Operators need a lift-out strip that carries eight workpieces, each up to 45 × 50 mm, under eight nozzles. Coordinates start at the strip's centre on the table top; y runs away from the operator.

- Nozzles stand 70 mm apart on an aluminium bar, the first at x = −260.5. They can reach any y from −40 rearward.
- Two tapered pins, 5 mm in diameter, stand at x = ±285, y = 48. Only 0.8 mm of each is full size.
- Guide pins, 5 mm in diameter, stand at x = ±210, y = 63.3, and at x = ±323.3, y = 0. Another at x = −317, y = −57 must stop the strip from seating the wrong way round.
- Three fingers press on the front edge, from y = −60 to −52, with up to 80 N in all. They close 5 mm above the table.
- The table tilts towards the operator and away, by up to 30° each way, with the strip on it.

The workshop is at 10 to 35 °C. Build 150 a year.

Eight pieces must stay under eight nozzles at any room temperature, so the strip is aluminium like the nozzles' bar. A steel strip would differ by 0.06 mm over 490 mm in 10 K. It is milled from 6061 plate in one setting, so nests and locating holes agree, and then anodised.

The outline is 640 × 120 mm, which leaves 0.8 mm to the guide pins. They lead the strip close enough for the tapered pins to take over. The thickness is 5 mm, set by the fingers.

One locating hole is 5.03 mm round. The other is a slot 9 mm long, which squares the strip without fighting over the distance between the pins.

The nests are 45.2 × 50.2 mm and 2 mm deep, with 24.8 mm between them and a 3 mm floor. They stay clear of the fingers. They hold the largest piece with 0.2 mm of play; in nests of 50 × 60 mm it would have 5 mm in x and 10 mm in y, and slide when the table tilts. A smaller piece would be loose in them, so it needs a strip milled to its own size. A 6 mm cutter relieves the nests' corners for square pieces, and an 18 mm notch at the front and back of each nest lets finger and thumb lift the piece out. One front corner is clipped by 12 mm to pass the odd pin; turned round, a full corner rides on it.

CAD program (build123d, mm):

```python
"""Fixture. One nest for each head's workpiece. The wrong way round it rides on the corner pin, and the fingers cannot close."""

from build123d import *

UP = (0, 0, 1)
RIGHT = (1, 0, 0)
REAR = (0, 1, 0)
CUT = Mode.SUBTRACT
HEAD_X = -50
HEADS = 8
PITCH = 70
NOZZLE_XS = [HEAD_X - PITCH / 4 + PITCH * (k - (HEADS - 1) / 2) for k in range(HEADS)]
FIXTURE, FIXTURE_X, NEST, NEST_DEPTH, NEST_BACK, DOWEL_SPAN = (640, 120, 5), -52, (45.2, 50.2), 2, 10, 570  # the nest is the largest piece plus 0.2
NEST_RELIEF_D, NEST_NOTCH_W, NEST_NOTCH_L = 6, 18, 12  # each notch reaches its length beyond the nest
KEY_CORNER = 12
DOWEL_HOLE = 5.03
DOWEL_SLOT = 9


def pair(distance, middle=0):
    return (middle - distance / 2, middle + distance / 2)


def grid(*axes):
    """Every combination of the given coordinates; each is one number or several."""
    points = [()]
    for values in axes:
        points = [(*p, v) for p in points for v in (values if isinstance(values, (tuple, list)) else [values])]
    return points


HERE = Location()
FIXTURE_DOWELS = grid(pair(DOWEL_SPAN), FIXTURE[1] / 2 - 12)


def extent(size):
    """From and to: a single size lies about zero."""
    return tuple(sorted(size)) if isinstance(size, tuple) else pair(size)


def outline(points, radius=0):
    with BuildSketch() as sketch:
        with BuildLine():
            Polyline(*points, close=True)
        make_face()
        if radius:
            fillet(sketch.vertices(), radius)
    return sketch.sketch


def oblongs(width, height, radius=0, centres=((0, 0),)):
    with BuildSketch() as sketch:
        with Locations(*centres):
            if radius == 0:
                Rectangle(width, height)
            elif 2 * radius == min(width, height):
                SlotOverall(max(width, height), 2 * radius, rotation=90 * (height > width))
            else:
                RectangleRounded(width, height, radius)
    return sketch.sketch


def circles(diameter, centres=((0, 0),)):
    with BuildSketch() as sketch:
        with Locations(*[centre[:2] for centre in centres]):
            Circle(diameter / 2)
    return sketch.sketch


def prism(axis, sketch, along, mode=Mode.ADD, at=HERE):
    """Extrudes a sketch along x (drawn in y, z), y (drawn in x, z) or z (drawn in x, y)."""
    plane, way = {"x": (Plane.YZ, RIGHT), "y": (Plane.XZ, REAR), "z": (Plane.XY, UP)}[axis]
    start, end = extent(along)
    extrude(at * Pos(Vector(way) * start) * plane.location * sketch, end - start, dir=(at * Pos(way)).position - at.position, mode=mode)


def hole_and_slot(dowels, thickness):
    prism("z", circles(DOWEL_HOLE, dowels[:1]), (0, thickness), CUT)
    prism("z", oblongs(DOWEL_SLOT, DOWEL_HOLE, DOWEL_HOLE / 2, dowels[1:]), (0, thickness), CUT)


x, y = FIXTURE[0] / 2, FIXTURE[1] / 2
with BuildPart() as strip:
    prism("z", outline([(KEY_CORNER - x, -y), (x, -y), (x, y), (-x, y), (-x, KEY_CORNER - y)], 4), (0, FIXTURE[2]))
    nests = grid([nozzle - FIXTURE_X for nozzle in NOZZLE_XS], NEST_BACK)
    corners = [(nest_x + dx, nest_y + dy) for nest_x, nest_y in nests for dx, dy in grid(*map(pair, NEST))]
    notches = oblongs(NEST_NOTCH_W, NEST[1] + 2 * NEST_NOTCH_L, NEST_NOTCH_W / 2, nests)  # for finger and thumb
    for sketch in (oblongs(*NEST, 0, nests), circles(NEST_RELIEF_D, corners), notches):
        prism("z", sketch, (FIXTURE[2] - NEST_DEPTH, FIXTURE[2]), CUT)
    hole_and_slot(FIXTURE_DOWELS, FIXTURE[2])

result = strip.part
```
